Two of these, 42 mm apart and facing each other, form the V-head of a pipe stand.

Datum: the head's centre line and a level line, z = 0.
- Four roller axles at x ±91.5, z 78.5 and x ±202.5, z 141. Each has a 12.65 mm shoulder, 50.8 mm long, then a 3/8 in thread. Its nut must not squeeze the plates together.
- Two level bridges, 6 mm thick, at z 22.5 and 54, with 12.7 mm tabs at x ±25.4.
- End plates, 6 mm thick with 12.7 mm tabs, at x ±256, z 167.5, leaning inward 33°.
- A chain retainer, 10 mm thick, needs a ledge outside the plate at x = 0, 38 mm wide. Its foot has a tab, 6 mm wide and 6 mm deep, let into the ledge's outer edge.
- Pipe of 114 mm (centre z 136) to 914 mm (centre z 607) clears by 5 mm.
- Load per axle end: 5.2 kN inner, or 3.7 kN outer (pipe of about 20 in).
- 2,000 a year.

One part serves both sides if it works turned round. So the axle holes at +x are plain, 12.9 mm, and those at −x are 10.3 mm for the thread, with a 12.9 mm counterbore 2.5 mm deep in the inner face. A shoulder spans 42 + 6 + 2.5 = 50.5 mm and is 50.8 mm long, so the nut clamps it against the counterbore and squeezes nothing.

The plate is 6 mm cold-forming S355, laser-cut and bent on a press brake, as 2,000 a year would not pay for a forming die. Three flanges 38 mm wide, one in the middle and one under each arm rising at 33°, stiffen it. The middle one is the retainer's ledge, with a notch for its foot. The inside radius is 7.5 mm, and 4 mm reliefs separate the bends.

Pipe of about 20 in on the outer axles bends the middle most: about 800 N·m, or 140 MPa. The upper edges dip to a rounded crotch and clear the smallest pipe by 13 mm.

The part in FreeCAD (millimetres):

```python
"""Side plate. Its inner face is y = 0, and its flanges point to -y."""

from math import cos, radians, sin, tan
import FreeCAD as App
import Part
from FreeCAD import Vector

PLATE_T = 6  # the stock plate nearest to 1/4 in
BEND_R = 7.5
FOOT, ARM_SLOPE, ARM_L, ARM_TIP, CROTCH = 36, 33, 286, 32.5, 57.5
CROTCH_R, TIP_R, LIP_W, LIP_R, RELIEF_D = 20, 5, 38, 19, 4
LIP_GAP = 0.3  # each flange stops this short of their common corner; the seam there and the gap between the bends are welded shut, and carry the arms' thrust
ROLLERS = [(91.5, 78.5), (202.5, 141)]  # for 4 to 36 in pipe: small pipe lies on the inner pair, large pipe on the outer
TAB_W, TAB_AT, TAB_PLAY = 12.7, 25.4, 0.5
BRIDGE_LEVELS = (22.5, 54)
END_AT = (276, 20.5)
KEEPER_T = 10
KEEPER_TAB = 6
SHOULDER_HOLE, SHOULDER_SEAT, THREAD_HOLE = 12.9, 2.5, 10.3


def polar(length, angle):
    return Vector(length * cos(radians(angle)), 0, length * sin(radians(angle)))


def on_arm(along, above):
    """A point of the right arm, counted from the corner between the middle flange and the arm's."""
    return Vector(FOOT, 0, 0) + polar(along, ARM_SLOPE) + polar(above, ARM_SLOPE + 90)


def other_side(part):
    """Mirror a part, not yet moved from where it was drawn, across x = 0."""
    return part.mirror(Vector(0, 0, 0), Vector(1, 0, 0))


def place_on_arm(part, side=1):
    """Turn and move a part, drawn along +x from the origin, onto the right arm, or its mirror image onto the left (side = -1)."""
    if side < 0:
        part = other_side(part)
    turned = part.rotated(Vector(0, 0, 0), Vector(0, 1, 0), -side * ARM_SLOPE)
    return turned.translated(Vector(side * FOOT, 0, 0))


def edge_at(shape, middle):
    """The edge whose middle is nearest to a point."""
    return min(shape.Edges, key=lambda edge: edge.CenterOfMass.distanceToPoint(middle))


WEB_BACK = BEND_R * tan(radians(ARM_SLOPE / 2))  # how far the web's corner lies from the flanges' corner
BEND_BACK = WEB_BACK + RELIEF_D / 2  # and where the bends begin


def web_hole(x, z, diameter, depth=PLATE_T):
    """A round cutter that enters the web from its inner face."""
    return Part.makeCylinder(diameter / 2, depth, Vector(x, 0, z), Vector(0, -1, 0))


def web_slot(x, z, width, height):
    """A rectangular cutter through the web, centred on x and z."""
    return Part.makeBox(width, PLATE_T, height, Vector(x - width / 2, -PLATE_T, z - height / 2))


def side_plate_web():
    """The upright part of a side plate, above its three bends, with its slots and holes."""
    right = [on_arm(WEB_BACK, BEND_R), on_arm(ARM_L, BEND_R), on_arm(ARM_L, ARM_TIP)]
    left = [Vector(-p.x, 0, p.z) for p in right]
    threaded = [(-x, z) for x, z in ROLLERS]
    outline = Part.makePolygon([*right, Vector(0, 0, CROTCH), *left[::-1], right[0]])
    web = Part.Face(outline).extrude(Vector(0, -PLATE_T, 0))

    mid_plate = Vector(0, -PLATE_T / 2, 0)
    web = web.makeFillet(CROTCH_R, [edge_at(web, Vector(0, 0, CROTCH) + mid_plate)])
    web = web.makeFillet(TIP_R, [edge_at(web, tip + mid_plate) for tip in (right[2], left[2])])

    cutters = [web_hole(p.x, p.z, RELIEF_D) for p in (right[0], left[0])]  # bend reliefs
    cutters += [
        web_slot(side * TAB_AT, level, TAB_W + TAB_PLAY, PLATE_T + TAB_PLAY)
        for side in (1, -1)
        for level in BRIDGE_LEVELS
    ]
    cutters += [web_hole(x, z, SHOULDER_HOLE) for x, z in ROLLERS]
    cutters += [web_hole(x, z, THREAD_HOLE) for x, z in threaded]
    cutters += [web_hole(x, z, SHOULDER_HOLE, SHOULDER_SEAT) for x, z in threaded]
    end_slot = web_slot(*END_AT, PLATE_T + TAB_PLAY, TAB_W + TAB_PLAY)
    cutters += [place_on_arm(end_slot, side) for side in (1, -1)]
    for cutter in cutters:
        web = web.cut(cutter)
    return web


def mitre_gap():
    """What is cut from a bend's end at x = 0: the weld gap, which narrows from the relief to the flange."""
    centre = Vector(0, -PLATE_T - BEND_R, BEND_R)
    sections = []
    for angle in range(-15, 106, 15):
        back = BEND_BACK + (LIP_GAP - BEND_BACK) * angle / 90
        outward = Vector(0, cos(radians(angle)), -sin(radians(angle)))
        inner = centre + outward * (BEND_R - 1)
        outer = centre + outward * (BEND_R + PLATE_T + 1)
        near, far = Vector(back - 2 * BEND_BACK, 0, 0), Vector(back, 0, 0)
        sections.append(
            Part.makePolygon([inner + near, inner + far, outer + far, outer + near, inner + near])
        )
    return Part.makeLoft(sections, True)


def side_plate_lip(start, length, outer_end):
    """A bend and its flange, along +x from start; the flange's top is z = 0."""
    root, gap = -PLATE_T - BEND_R, mitre_gap()
    bend = Part.makePlane(length, PLATE_T, Vector(start, -PLATE_T, BEND_R)).revolve(
        Vector(start, root, BEND_R), Vector(-1, 0, 0), 90
    )
    bend = bend.cut(gap.translated(Vector(start, 0, 0)))
    if not outer_end:
        bend = bend.cut(other_side(gap).translated(Vector(start + length, 0, 0)))

    flange = Part.makeBox(
        length - LIP_GAP * (1 if outer_end else 2),
        LIP_W - BEND_R,
        PLATE_T,
        Vector(start + LIP_GAP, -PLATE_T - LIP_W, -PLATE_T),
    )
    if outer_end:
        corner = edge_at(flange, Vector(start + length, -PLATE_T - LIP_W, -PLATE_T / 2))
        flange = flange.makeFillet(LIP_R, [corner])
    else:
        # notch for the chain retainer's foot
        notch_l, notch_w = KEEPER_T + TAB_PLAY, 2 * KEEPER_TAB + TAB_PLAY
        notch = Part.makeBox(
            notch_l, notch_w, PLATE_T, Vector(-notch_l / 2, -PLATE_T - LIP_W - notch_w / 2, -PLATE_T)
        )
        flange = flange.cut(notch)
    return bend.fuse(flange)


web, middle = side_plate_web(), side_plate_lip(-FOOT, 2 * FOOT, False)
arm = side_plate_lip(0, ARM_L, True)

result = web.fuse(middle).fuse(place_on_arm(arm)).fuse(place_on_arm(arm, -1)).removeSplitter()
Part.show(result)
```
